Design the lower of two frame plates, 52 mm apart, for a crop-spraying drone; 4,000 a year, wet with chemicals, up to 1.6 kN at an arm clamp. In mm from the rotor centre (x right as seen from ahead, y aft, z up), a sump 200x109 at y 50.5 and a battery 160x96 at y 174 lift out through it; M4 screws hold arm clamps at (±136,-292), (±79,-256), (±167,2), (±122,-62), two each, 18 either side of arms running 32° ahead and 55° behind the cross axis, beams at (±62/100,-336/259), (±105,-214/-142), (±131,56/128), legs at (±126,±198/220/242), hangers at (±99,138/210), a strut at (±10,-24) and a latch at (-114.5,57/87). Tapping screws of 2.9 mm hold pumps at (±29/87,-137/-55), bus box (±40,-148) and spray box (±52,-219/-161), and M3 screws a radar (±24,-309); grommeted lines pass at (±34/49,-25), (0,-44) and (0,-244), and drivers at (±52,-292/-234) and (±38,-325); a key reaches a bolt 25.5 to the right of each arm clamp's centre, looking outward.

Everything here is a hole in one plane, so I use flat sheet: 6061-T6, 2.5 mm, laser-cut and anodised against the spray. At 4,000 a year that needs no die, and a hole can move without new tooling.

The tank bay is 203 x 112 mm, which leaves the sump 1.5 mm a side. The battery bay is 161 x 97 mm, or 0.5 mm a side, as it also guides the pack. A 19 mm web is left between the two bays.

The outline follows the loads. It is widest, 396 mm, where the rear arms' outer clamps sit, and narrows to 282 mm beside the battery, where it still has 60 mm each side for the leg bolts. Three pairs of windows lighten the front where no screw lands. M4 holes and the clamp bolts' key holes are 4.5 mm and those for M3 and 2.9 mm tapping screws 3.4 mm, which takes up the tolerance of so many neighbours. Driver holes are 7 mm. Grommet holes are 10 mm for the five small lines and 25 mm for the cables at the front.

The part in CadQuery (millimetres):

```python
"""Bottom plate."""

import math
import cadquery as cq

CLEAR_M3 = 3.4
CLEAR_M4 = 4.5
DRIVER_HOLE = 7
ROTOR_XY, ARM_Z = 552, 265
FRONT_SWEEP = 32
REAR_SWEEP = 55
FRONT_CLAMPS = (490, 558)
REAR_CLAMPS = (672, 750)
CLAMP_H = 26
CLAMP_PITCH = 51
CLAMP_SCREW_PITCH = 36
PLATE_T = 2.5
LOWER_Z, UPPER_Z = ARM_Z - CLAMP_H, ARM_Z + CLAMP_H
BELLY_Z, DECK_Z = LOWER_Z - PLATE_T, UPPER_Z + PLATE_T
FRAME_FRONT, FRAME_REAR, PLATE_CORNER = -345, 268, 8
PLATE_SIDE = [(146, FRAME_FRONT), (146, -305), (160, -280), (160, -258), (150, -238), (155, -85), (198, -24), (198, -4), (141, 42), (141, FRAME_REAR)]
TANK_BAY, TANK_BAY_Y, BATTERY_PLAY = (203, 112, 6), 50.5, 0.5
BELLY_WINDOWS = [((64, 28, 8), 78, -312), ((28, 48, 8), 78, -172), ((20, 84, 8), 131, -136)]  # size, x, y
BEAM_SCREW_OFF = 9
CROSS_BEAM_SCREWS = (-100, -62, 62, 100)
SIDE_BEAM_SCREWS = (-36, 36)
SIDE_BEAM_AT = [(114, -178), (140, 92)]
GROMMET_D = 25
BELLY_HOLE = (0, -244)
HOSE_HOLE, HOSE_X, HOSE_Y, SENSOR_HOLE = 10, (34, 49), -25, (0, -44)
LEG_BOLT_X = 126
LEG_BOLT_Y = 220
LEG_BOLT_PITCH = 22
FRONT_LEG_BOLTS, REAR_LEG_BOLTS = ([end * (LEG_BOLT_Y + k * LEG_BOLT_PITCH) for k in (-1, 0, 1)] for end in (-1, 1))
SUMP_X = 100
LATCH = (32, 20, 13)
LATCH_SCREW = (-12, 15)
LATCH_GAP = 2.5
TANK_LATCH_Y = 72
BATTERY = (160, 96, 310)
BATTERY_Y = 174
CRADLE_INSIDE, CRADLE_LIP_Y = BATTERY[0] / 2 + BATTERY_PLAY, BATTERY[1] / 2 + BATTERY_PLAY
SOCKET_X = 99
SOCKET_SCREWS = 72
CRADLE_BOLTS = [(SOCKET_X, BATTERY_Y + side * SOCKET_SCREWS / 2) for side in (-1, 1)]
STRUT_TOP_BOLT = (10, -24)
PUMPS_X, PUMP_Y = (29, -29, 87, -87), -96
PUMP_EAR_Y = 41
BUS_Y = -126
BUS_EAR = (40, -22)
BOARD_HOLES = (104, 58)
HUB_Y, SPRAY_Y = -263, -190
COMPUTER_Y = -346
COMPUTER_SCREWS = (76, 42)
ALTIMETER_Y = -309
ALTIMETER_SCREW_X = 24


def both(points):
    """Points of the right side and their twins on the left."""
    return [(side * x, *rest) for x, *rest in points for side in (1, -1)]


def closed(half):
    """A symmetric outline from its right half."""
    return [*half, *((-x, *rest) for x, *rest in reversed(half))]


def grid(dx, dy, at=(0, 0)):
    return [(at[0] + i * dx / 2, at[1] + j * dy / 2) for i in (1, -1) for j in (1, -1)]


def place(x, y, z, turn=0):
    """A location turned about Z."""
    return cq.Location((x, y, z), (0, 0, 1), turn)


TANK_LATCH = place(-SUMP_X - LATCH_GAP, TANK_LATCH_Y, BELLY_Z - LATCH[2])
LATCH_HOLES = [(LATCH_SCREW[0], side * LATCH_SCREW[1]) for side in (1, -1)]
ARMS = [(1, -1), (-1, -1), (1, 1), (-1, 1)]
ARM_FRAMES = [place(sx * ROTOR_XY, sy * ROTOR_XY, ARM_Z, sy * (90 - sx * (90 - (FRONT_SWEEP if sy < 0 else REAR_SWEEP)))) for sx, sy in ARMS]
CLAMPS = [frame * place(-s, 0, 0) for frame, (_, sy) in zip(ARM_FRAMES, ARMS) for s in (FRONT_CLAMPS if sy < 0 else REAR_CLAMPS)]


def point(location, x=0, y=0, z=0):
    return [round(v, 3) for v in (location * place(x, y, z)).toTuple()[0]]


CLAMP_BOLTS, CLAMP_SCREWS = ([tuple(point(clamp, 0, side * pitch / 2)[:2]) for clamp in CLAMPS for side in (1, -1)] for pitch in (CLAMP_PITCH, CLAMP_SCREW_PITCH))
CROSS_BEAMS = [place(0, FRAME_FRONT, ARM_Z), place(0, FRAME_REAR, ARM_Z, 180)]
SIDE_BEAMS = [place(x, y, ARM_Z, math.copysign(90, x)) for x, y in both(SIDE_BEAM_AT)]
BEAM_SCREWS = [tuple(point(beam, x, BEAM_SCREW_OFF)[:2]) for beams, screws in ((CROSS_BEAMS, CROSS_BEAM_SCREWS), (SIDE_BEAMS, SIDE_BEAM_SCREWS)) for beam in beams for x in screws]
LEG_BOLTS = both([(LEG_BOLT_X, y) for y in FRONT_LEG_BOLTS + REAR_LEG_BOLTS])
PUMP_SCREWS = [(x, PUMP_Y + side * PUMP_EAR_Y) for x in PUMPS_X for side in (1, -1)]
BUS_SCREWS = both([(BUS_EAR[0], BUS_Y + BUS_EAR[1])])
TANK_LATCH_BOLTS = [tuple(point(TANK_LATCH, *at)[:2]) for at in LATCH_HOLES]
HOSE_HOLES = [*both([(x, HOSE_Y) for x in HOSE_X]), SENSOR_HOLE]
ALTIMETER_SCREWS = both([(ALTIMETER_SCREW_X, ALTIMETER_Y)])
BELLY_SCREWS = PUMP_SCREWS + ALTIMETER_SCREWS + grid(*BOARD_HOLES, (0, SPRAY_Y))
DECK_SCREWS = grid(*BOARD_HOLES, (0, HUB_Y)) + grid(*COMPUTER_SCREWS, (0, COMPUTER_Y))


def frame_plate(side, holes, windows):
    bays = [(TANK_BAY, [(0, TANK_BAY_Y)]), ((2 * CRADLE_INSIDE, 2 * CRADLE_LIP_Y, 4), [(0, BATTERY_Y)])]
    plate = cq.Workplane("XY").polyline(closed(side)).close().extrude(PLATE_T).edges("|Z").fillet(PLATE_CORNER)
    for d, places in holes:
        plate = plate.cut(cq.Workplane("XY").pushPoints(places).circle(d / 2).extrude(PLATE_T))
    for (width, height, corner), places in bays + windows:
        plate = plate.cut(cq.Workplane("XY").pushPoints(places).rect(width, height).extrude(PLATE_T).edges("|Z").fillet(corner))
    return plate


def lightening(windows):
    return [(size, both([(x, y)]) if x else [(x, y)]) for size, x, y in windows]


holes = [(CLEAR_M4, CLAMP_SCREWS + CLAMP_BOLTS[1::2] + BEAM_SCREWS + LEG_BOLTS + TANK_LATCH_BOLTS + both([*CRADLE_BOLTS, STRUT_TOP_BOLT])),
         (GROMMET_D, [BELLY_HOLE]), (HOSE_HOLE, HOSE_HOLES), (CLEAR_M3, BELLY_SCREWS + BUS_SCREWS), (DRIVER_HOLE, [(x, y) for x, y in DECK_SCREWS if y > FRAME_FRONT])]

result = frame_plate(PLATE_SIDE, holes, lightening(BELLY_WINDOWS))
```
